A lidar looks out through a slit round the front of a delivery robot's skirt. This part closes the slit from inside, so that nobody sees or pokes into the works. Heights are above the deck; positions are from the robot's centre.

- The slit is open from 39 to 64 mm high and runs round the front from 112 mm ahead on both sides.
- The lidar's body is 56 mm square, centred 178 ahead, with its top at 34 mm. It scans between 43 and 59 mm.
- The skirt's inner face is 222 ahead. Its corners have a 77 mm radius about points 145 ahead and 118 to each side. Above 43 mm the skirt draws in.
- A lip 3 mm thick frames the slit and reaches 12 mm in from the skirt's outer face. At the slit's ends its inner edge is 191 mm to each side up to 42 mm high, 188 at 49 and 178 at 64.
- Two frame uprights have their front faces 108 ahead, 166 to each side.
- Fixing: 2.9 mm tapping screws up through the deck, 124 ahead and 160 to each side, and 140 ahead and 62 to each side.
- Indoors, dusty; 2,000 a year.

The job is a floor that stays under the scan, and a back wall that cuts the scan off only where the slit ends. Both come in one ABS moulding that draws upward, with its fixings.

The floor is 2 mm thick, with its top 33.5 mm above the deck. That is 5.5 below the slit's edge and almost 10 below the scan. It follows the skirt with a 2 mm gap, which narrows to 1.3 mm at the floor's rear ends, so the skirt can be pushed on afterwards. A 58 mm square opening lets the lidar's body through with 1 mm all round.

The back wall stands 112 mm ahead of centre, where the slit ends. It is 3 mm thick at its foot and clears the uprights by 1 mm. It rises 2 mm past the slit's upper edge and narrows upward from 189 to 175 mm each side, as the skirt draws in. Straight ends would leave a slot of up to 7 mm beside the skirt's curved lip, which a thin pencil can pass. So the ends bow out with the lip, to 188.5 mm each side at 44 mm high and 186.5 at 49. The slot is then 2.5 mm at most: it stops a pencil, though not a thin wire, and leaves the skirt room to be pushed on.

Four tapered bosses reach down to the deck, each with a 2.3 mm pilot hole for its screw. A radius of 1 mm eases the corner between floor and wall. The bosses' roots are drawn sharp, where a knock could crack them, and need the same 1 mm before the mould is cut.

CAD program (CadQuery, mm):

```python
"""Front slit liner. The origin lies on the floor at the robot's centre, 163.04 below the top of the deck; the front faces -x."""

from math import atan2, cos, degrees, radians, sin, tan
import cadquery as cq

SIDES = (1, -1)
PLATE = 3.04
PILOT = 2.3
WALL, DRAFT = 3, 0.6
SLOPE = tan(radians(DRAFT))
ROOT_R = 1
END_X, CORNER_R = 225, 80
CORNER_X = END_X - CORNER_R
BASE_PLAN = (210, 118)
SLIT = (112, 202, 227)  # distance from the middle, lower and upper edge
DECK_Z = 160
DECK_TOP = DECK_Z + PLATE
LIDAR_X = 178
LIDAR_W = 56
SLIT_LINER_BOSSES = ((-124, 160), (-140, 62))
SLIT_LINER_T, SLIT_LINER_DROP = 2, 5.5


def polar(centre, radius, angle):
    return (centre[0] + radius * cos(radians(angle)), centre[1] + radius * sin(radians(angle)))


def both_sides(*points):
    """The points, each with its mirror image across the middle plane."""
    return [(x, side * y) for x, y in points for side in SIDES]


def taper(d, length, draft=DRAFT):
    """A cone that is d across at z = 0 and grows with the draft (or shrinks, if that is negative)."""
    return cq.Solid.makeCone(d / 2, d / 2 + length * tan(radians(draft)), length)


def column(sizes, inset, z0, z1):
    """The front of the robot's outline: a flat end, round corners and swelling sides."""
    (half_width, corner_y), end_x = sizes, END_X - inset
    lean = 2 * degrees(atan2(half_width - CORNER_R - corner_y, CORNER_X))
    corner, r = (CORNER_X, corner_y), CORNER_R - inset
    x, y = polar(corner, r, 90 - lean)
    mid_x, mid_y = polar(corner, r, (90 - lean) / 2)
    return (
        cq.Workplane("XY", origin=(0, 0, z0))
        .moveTo(-end_x, -corner_y)
        .lineTo(-end_x, corner_y)
        .threePointArc((-mid_x, mid_y), (-x, y))
        .threePointArc((0, half_width - inset), (x, y))
        .lineTo(x, -y)
        .threePointArc((0, -(half_width - inset)), (-x, -y))
        .threePointArc((-mid_x, -mid_y), (-end_x, -corner_y))
        .close()
        .extrude(z1 - z0)
    )


slit_x = SLIT[0]
top = SLIT[1] - SLIT_LINER_DROP
under, crest = top - SLIT_LINER_T, SLIT[2] + 2
lean = (crest - under) * SLOPE * 1.4

# the front wall's ends bow out, to follow the skirt's curved lip
half = [(189, under), (188.5, DECK_TOP + 44), (186.5, DECK_TOP + 49), (175, crest)]
wall_ends = (
    cq.Workplane("YZ")
    .polyline([(-y, z) for y, z in half[::-1]] + half)
    .close()
    .extrude(END_X, both=True)
)
wall = (
    cq.Workplane("XZ")
    .polyline([
        (-slit_x, under),
        (-slit_x + WALL, under),
        (-slit_x + WALL - lean, crest),
        (-slit_x + lean, crest),
    ])
    .close()
    .extrude(240, both=True)
    .intersect(wall_ends)
)

front = cq.Workplane("XY", origin=(-END_X, 0, under)).box(
    END_X - slit_x + 1, 480, SLIT_LINER_T, centered=(False, True, False)
)
liner = column(BASE_PLAN, WALL + 2, under, top).intersect(front).union(wall)
liner = liner.edges(cq.selectors.NearestToPointSelector((-slit_x, 0, top))).fillet(ROOT_R)

lidar_opening = (
    cq.Workplane("XY", origin=(-LIDAR_X, 0, under))
    .rect(LIDAR_W + 2, LIDAR_W + 2)
    .extrude(SLIT_LINER_T)
    .edges("|Z")
    .fillet(8)
)
liner = liner.cut(lidar_opening)

boss = taper(6, under - DECK_TOP + 0.5)
pilot = taper(PILOT, min(under - DECK_TOP, 12), -DRAFT)
bosses = cq.Workplane("XY", origin=(0, 0, DECK_TOP)).pushPoints(both_sides(*SLIT_LINER_BOSSES))
liner = liner.union(bosses.eachpoint(lambda loc: boss.moved(loc), True))
liner = liner.cut(bosses.eachpoint(lambda loc: pilot.moved(loc), True))

result = liner
```
